Please design one washer for two places in a sprinkler's turning joint, both round the same journal.

In the lower place, the journal is 12.7 mm in diameter. The washer lies between two rubber washers, 18 mm outside and 13 mm bore, in a riser bored 18.6 mm. It must be the face that slides, with steady drag. Thrust is 7 N with the water off and about 125 N at 5 bar, as the water pushes over the whole 18 mm circle.

In the upper place, the journal is 11.9 mm. The washer lies on an 18 mm acetal end face, inside a collar bored 18.5 mm, and carries a steel coil spring, 15.8 mm inside and 17.6 mm outside, pressing with 7 N.

Keep it under 2 mm thick. It runs in water with fine sand, ungreased. With two in each head, that makes 600,000 a year.

HDPE slides on wet rubber and acetal without grease, so the rubber can grip its seats while this washer does the slipping.

A bore of 13 mm clears the larger journal by 0.15 mm all round. The outside, 18 mm, matches the rubber and leaves 0.3 mm in the riser and 0.25 mm in the collar, so one size serves both places. The ring is 2.5 mm wide with an area of 122 mm², and 125 N puts only 1 MPa on it. It also covers the whole width of the spring's coil.

It is 1.5 mm thick. At 600,000 a year I mould it, flat in the tool and gated on the rim, so that both sliding faces stay free of marks.

The part in OpenSCAD (millimetres):

```openscad
// Wear washer.

$fn = 96;

WASHER_D = 18;
WEAR_T = 1.5;
WASHER_BORE = 13;
thickness = WEAR_T;

linear_extrude(thickness)
    difference() {
        circle(d = WASHER_D);
        circle(d = WASHER_BORE);
    }
```
